A tape sealing machine measures feed with a toothed wheel that only the tape turns. This shaft joins the wheel to a slotted disc, read by a light barrier. Datum: the front face of the bearing block.

- Block: 56 mm long, with a 686 flanged ball bearing (6 x 13 x 5 mm) flush in each end. The bearings must not be squeezed endways.
- Pin wheel: 0.8 mm sheet, 37.2 mm across its rim, bore 10.1 mm. Its middle must run 7.75 mm in front of the datum, over the tape's sprocket holes. It must stay flat, and be replaceable from the front.
- Slotted disc: 1 mm sheet, bore 5.1 mm, its middle 61.3 mm behind the datum. Its angle to the pins must be adjustable.
- One turn is 120 mm of tape; at 150 mm/s that is 75 rpm. The tape's holes are the only drive, so drag must be low.
- Make 150 a year.

Two thin discs must run true at opposite ends of one block, so I turn the shaft in one piece from stainless 303, with every shoulder placed from the front bearing.

The bearing seats are 6.005 mm, a light press fit, and 5.5 mm long. Between them the shaft is 5.8 mm, so the front bearing is pressed only over the two short seats. An 8 mm shoulder, 1 mm long, touches the inner ring alone.

Next comes a 30 mm flange, which backs the thin wheel to within 3.6 mm of its rim. Its face lies 7.35 mm in front of the datum, and half the wheel's thickness makes that 7.75 mm. The 10 mm spigot is 0.7 mm long, shorter than the wheel is thick, so a cap on an M3 screw clamps the wheel and not the spigot.

At the rear an M5 thread holds the disc between two nuts, at any angle. The shoulder there stands 0.1 mm out of the bearing, so that the nuts tighten on the shaft and leave the bearings free. A die leaves up to 2.5 pitches, 2 mm, unfinished at a shoulder; without an undercut the front nut would not reach it, and would hold the disc as much as 2 mm too far back. So the shaft has an undercut 3.7 mm across and 2 mm long against this shoulder; the 4.7 mm nut still has 2.7 mm of thread, over three turns.

CAD program (CadQuery, mm):

```python
"""Count shaft."""

import cadquery as cq

PITCH = {2.5: 0.45, 3: 0.5, 4: 0.7, 5: 0.8, 6: 1, 8: 1.25, 10: 1.5}
TAP_DRILL = {2.5: 2.05, 3: 2.5, 4: 3.3, 5: 4.2, 6: 5, 8: 6.8, 10: 8.5}
BEARING_686 = (6, 13, 5, 8.2)
SEAT_GRIP = 0.005
SEAT_RELIEF, SEAT_SPARE = 0.2, 0.5  # a shaft is thinner between its two seats, which are longer than the rings
HOLE_EDGE = 1.75
COUNT_T = 0.8
COUNT_BLOCK_V = 6
COUNT_BLOCK_L = 56
COUNT_BLOCK_W = 30
COUNT_FACE = COUNT_BLOCK_V + HOLE_EDGE - COUNT_T / 2  # from the block to the pin wheel


def tap(top, m, depth):
    """Blind threads; the core hole runs on 2.5 pitches and ends in the drill's point."""
    core, deep = TAP_DRILL[m], depth + 2.5 * PITCH[m]
    profile = [
        (0, top),
        (m / 2, top),
        (m / 2, top - depth),
        (core / 2, top - depth),
        (core / 2, top - deep),
        (0, top - deep - 0.3 * core),
    ]
    return cq.Workplane("XZ").polyline(profile).close().revolve(360, (0, 0), (0, 1))


def journal(bearing, start, end):
    """A shaft's steps under a pair of bearings."""
    seat, length = bearing[0] + SEAT_GRIP, bearing[2] + SEAT_SPARE
    return [
        (seat, start, start + length),
        (bearing[0] - SEAT_RELIEF, start + length + SEAT_SPARE, end - length - SEAT_SPARE),
        (seat, end - length, end),
    ]


def turn(steps, edge=0.4):
    """A turned body about z from (diameter, from, to) steps; its two ends are chamfered by edge."""
    rim = [(d / 2, z) for d, a, b in steps for z in (a, b)]
    (r0, z0), (r1, z1) = rim[0], rim[-1]
    rim = [(r0 - edge, z0), (r0, z0 + edge), *rim[1:-1], (r1, z1 - edge), (r1 - edge, z1)]
    profile = rim + [(0, z1), (0, z0)]
    return cq.Workplane("XZ").polyline(profile).close().revolve(360, (0, 0), (0, 1))


rear, nose = -COUNT_BLOCK_L - 0.1, COUNT_FACE + COUNT_T - 0.1
shaft = turn(
    [
        (5, rear - 12, rear - 2),
        (3.7, rear - 2, rear),  # undercut, so that the front nut reaches the shoulder
        *journal(BEARING_686, rear, 0),
        (8, 0, 1),
        (COUNT_BLOCK_W, 1, COUNT_FACE),
        (10, COUNT_FACE, nose),
    ],
    edge=0.2,
).cut(tap(nose, 3, 5))

result = shaft
```
